A small video camera has to sit above the circuit board of a 25 g indoor quadcopter. This part carries it. Datum: the craft's middle at the top of the board posts, nose to -y, z up, millimetres.
- Posts of 2.4 diameter stand at (±18.03, 0) and (0, -18.03), with 4.6 mm grommets round them. Screws 1.2 x 4 with 4 mm heads come from above and need 3 mm of thread in the post.
- Four rotor rings, radius 18.5 about (±23, ±23), rise to z 1.5. Ribs under their lips reach radius 18.85 at z 0 and end at z 1.1.
- Solder tails on the board reach z -0.9. Solder pads at x ±2, y 9.5 to 13.5 must stay open from above.
- The camera case is 21 wide, 16 high and 9 deep, with a flat underside, and weighs 4.5 g. It is held by 0.5 mm double-sided tape, looks 10 degrees up, and has its front about 5 mm ahead of the middle.
- Falls of 1 m; dry rooms; 30,000 a year.

The tilt and the low ceiling over the board shape this part. I mould it in ABS, which is stiff and takes adhesive tape well.

A 1.0 mm plate has three ears with 1.6 mm holes, which leaves the 4 mm screws 3 mm in the posts. Its edges are cut to 19.1 mm radius about the rotors, 0.6 mm clear of the rings and 0.25 mm clear of the ribs under their lips. It ends at y 6, so the solder pads stay free.

The seat slopes from 2.4 mm at the front to 1.0 mm at the rear, where it meets the plate's level, so the camera sits as low as the tilt allows. The core rises underneath and leaves a 1 mm skin, and a wide window opens the plate in front.

Cheeks reach 3.6 mm up the case's sides with at least 0.15 mm of play on each, and a 1.1 mm step stands behind it. They place the camera while the tape is pressed down, and in a crash back it up sideways and to the rear. Nothing stands before it: in a fall on the nose the tape alone holds it, so drop some craft on the nose from 1 m before the tape is settled. Pockets from below lighten the cheeks, but about 2.5 mm of solid stays above them. Beside the 1.0 mm plate that may sink a little, and it sets the cooling time.

CAD program (CadQuery, mm):

```python
"""Camera mount."""

from math import sqrt
import cadquery as cq

ARM = 23
ROTORS = {
    "front right": (-ARM, -ARM, -1, 58),
    "front left": (ARM, -ARM, 1, 15),
    "rear left": (ARM, ARM, -1, 10),
    "rear right": (-ARM, ARM, 1, 57),
}
CENTRES = [(x, y) for x, y, *_ in ROTORS.values()]
WEB_Z = 18.5  # top of the webs between the ducts
POST_SQUARE = 25.5  # whoop board pattern, turned 45 degrees
POST_R = POST_SQUARE / sqrt(2)
POSTS = [(POST_R, 0), (0, -POST_R), (-POST_R, 0), (0, POST_R)]  # the first three carry the mount
FLANGE_T = 0.8
GROMMET_H = 3.2
GROMMET_Z = WEB_Z + FLANGE_T
POST_TOP = GROMMET_Z + GROMMET_H
TILT, CAMERA_AT = 10, (0, -4.2, 33.45)
CAMERA = cq.Location(CAMERA_AT, (1, 0, 0), -TILT)
CASE_W = 21
CASE_H = 16
CASE_D = 9
MOUNT_T, MOUNT_EAR_R, MOUNT_BACK, MOUNT_HOLE, DUCT_CLEAR = 1.0, 2.5, 6, 1.6, 19.1
MOUNT_WINDOW = [(8.2, 8), (8.2, -5.6, 1.5), (3.2, -10.6, 2)]
CHEEK_X, CHEEK_RISE = CASE_W / 2 + 0.15, 3.6
CHEEK_FOOT = [(CHEEK_X, -7), (12, -7, 1.2), (15.8, -2.2, 4), (15.8, 4.2, 3), (13.8, MOUNT_BACK - 0.2, 2), (CHEEK_X, MOUNT_BACK - 0.2)]
CHEEK_TOP = [(CHEEK_X + 0.1, 1.2), (11.4, 1.2, 0.5), (11.9, 1.9, 1), (11.9, 8.6, 0.6), (11.4, 9.2, 0.5), (CHEEK_X + 0.1, 9.2)]
CHEEK_POCKET = [(0, [(11.6, -4.6), (14.8, -1.6), (14.8, 3.6), (11.6, 4.6)]), (2.4, [(11.7, -2.2), (12.7, -1.6), (12.7, 2.8), (11.7, 3.2)])]
PAD_T = 0.5
PAD_Y = (1.2, 8.7)


def rounded(corners, location=cq.Location((0, 0, 0))):
    """A polygon; a third number is the radius of that corner."""
    area = sum(a[0] * b[1] - a[1] * b[0] for a, b in zip(corners, corners[1:] + corners[:1]))
    points = [cq.Vector(c[0], c[1], 0) for c in (corners if area > 0 else corners[::-1])]
    face = cq.Face.makeFromWires(cq.Wire.makePolygon(points, close=True))
    for x, y, r in (c for c in corners if len(c) == 3):
        corner = min(face.Vertices(), key=lambda v: (v.Center() - cq.Vector(x, y, 0)).Length)
        face = face.fillet2D(r, [corner])
    return face.outerWire().moved(location)


def both_sides(half):
    return half + [(-c[0], *c[1:]) for c in reversed(half)]


SEAT = cq.Plane(cq.Location((0, 0, -POST_TOP)) * CAMERA * cq.Location((0, 0, -CASE_H / 2 - PAD_T)))  # the face under the pad


def mount_window():
    under_seat = cq.Workplane(SEAT).workplane(offset=-MOUNT_T).rect(60, 60).extrude(-20)
    window = cq.Workplane("XY").add(rounded(both_sides(MOUNT_WINDOW))).toPending().extrude(5, taper=1)
    return window.intersect(under_seat)


def cheek_pocket(side):
    return cq.Solid.makeLoft(
        [rounded([(side * x, y) for x, y in corners], cq.Location((0, 0, z))) for z, corners in CHEEK_POCKET],
        True,
    )


# three ears on a plate that clears the ducts
edge = POST_R + MOUNT_EAR_R * sqrt(2)
outline = rounded([(0, -edge, MOUNT_EAR_R), (edge, 0, MOUNT_EAR_R), (edge - MOUNT_BACK, MOUNT_BACK, 2), (MOUNT_BACK - edge, MOUNT_BACK, 2), (-edge, 0, MOUNT_EAR_R)])
ducts = cq.Workplane("XY").pushPoints(CENTRES).circle(DUCT_CLEAR).extrude(MOUNT_T)
part = cq.Workplane("XY").add(outline).toPending().extrude(MOUNT_T).cut(ducts)

# the seat, tilted up
front, back = (SEAT.toWorldCoords((0, y, 0)) for y in (PAD_Y[0], CASE_D + 0.1))
seat = [(front.y - 0.1, 0), (MOUNT_BACK - 0.8, 0), (MOUNT_BACK - 0.9, back.z + 1.1), (back.y + 0.25, back.z + 1.1), (back.y, back.z), (front.y, front.z)]
part = part.union(cq.Workplane("YZ").polyline(seat).close().extrude(CHEEK_X + 0.3, both=True))

# window before and under the seat
part = part.cut(mount_window())

# cheeks that slope down to the side ears
for s in (-1, 1):
    foot = rounded([(s * x, *rest) for x, *rest in CHEEK_FOOT], cq.Location((0, 0, MOUNT_T)))
    top = rounded([(s * x, *rest) for x, *rest in CHEEK_TOP], SEAT.location * cq.Location((0, 0, PAD_T + CHEEK_RISE)))
    part = part.union(cq.Workplane(obj=cq.Solid.makeLoft([foot, top], True)))
for s in (-1, 1):
    part = part.cut(cq.Workplane(obj=cheek_pocket(s)))

part = part.pushPoints(POSTS[:3]).circle(MOUNT_HOLE / 2).cutThruAll()

result = part
```
